- Takes the push of a syringe's plunger and passes it to a sliding rack. It also ends the rack's travel both ways.
- Measured from the rack's top face, under the plunger's axis: axis 12.3 mm up; underside of a fixed 5 mm deck 25 mm up.
- The rack is 5 mm thick and has a slot 16.1 × 3.1 mm, square to the travel. The 3.1 mm suits a plate of exactly 3 mm: sheet may stray by 0.2 mm, so the slot is cut 0.1 mm wider than each batch's measured sheet.
- The deck has a window over the plate, 12 mm wide and 50.1 mm long, with corners of 3.5 mm radius. The rack must travel 47.1 mm.
- The thumb disc, 21 mm across, bears on one face. A forked plate stands on its other side, and a band 1.4 mm wide pulls the two together, 2.5 mm above the rack.
- Push: 21 N.
- Yearly need: 20,000, put in by hand without glue.

One plate can do both jobs if it reaches up into the deck's window. It is laser-cut 3 mm MDF: 50.1 mm of window less 3 mm of plate gives the 47.1 mm of travel.

The peg on top is 5 mm wide, because the window's rounded corners leave just 5 mm of straight end to stop against. It is 3 mm high and enters the deck by 2.4 mm. At the stop, 21 N bends it with about 21 × 1.8 / 7.5 = 5 MPa.

Below, a solid body 24 mm wide backs the whole thumb disc. It is 24.4 mm high, so the deck keeps it from climbing out of the rack. The 16 mm foot is 4.6 mm deep and ends 0.4 mm short of the rack's underside, so it can't drag. Two notches, 1 mm deep, hold the band at its height.

The part in CadQuery (millimetres):

```python
"""Catch plate."""

import cadquery as cq

T = 3  # thin MDF
DECK_T = 5  # decks, gears and rack
GAP = 0.2  # between plates that move on each other
RUN = 0.4  # where a cut edge, or the thick sheet, runs on another
NOTCH = 1  # depth of the band's seat in each side edge of the body
LEAD = 0.6  # lead-in at the corners of a tab
BAND_W = 1.4
POST_H = 30
WINDOW_W, WINDOW_R = 12, 3.5
CATCH_W, CATCH_FOOT = 24, 16
RACK_ROOM = DECK_T + RUN + GAP  # cast acrylic strays by 8% in thickness
CATCH_H = POST_H - RACK_ROOM
CATCH_BAND = 2.5  # above the rack, under the plunger's neck


def peg(length, width):
    """A plain tab along +y, with lead-in."""
    half = width / 2
    corners = [(-half, 0), (half, 0), (half, length - LEAD), (half - LEAD, length), (LEAD - half, length), (-half, length - LEAD)]
    return cq.Workplane("XY").polyline(corners).close().extrude(T / 2, both=True)


def catch_plan():
    """Stands in the rack; the upper deck keeps it from rising."""
    notches = (
        cq.Workplane("XY")
        .pushPoints([(-CATCH_W / 2, CATCH_BAND + BAND_W / 2), (CATCH_W / 2, CATCH_BAND + BAND_W / 2)])
        .rect(2 * NOTCH, BAND_W)
        .extrude(T / 2, both=True)
    )
    return (
        cq.Workplane("XY")
        .box(CATCH_W, CATCH_H, T, centered=(True, False, True))
        .union(peg(DECK_T - RUN, CATCH_FOOT).rotate((0, 0, 0), (0, 0, 1), 180))
        .cut(notches)
    )


result = catch_plan().union(
    peg(T, WINDOW_W - 2 * WINDOW_R).translate((0, CATCH_H, 0))  # runs in the upper deck's window
)
```
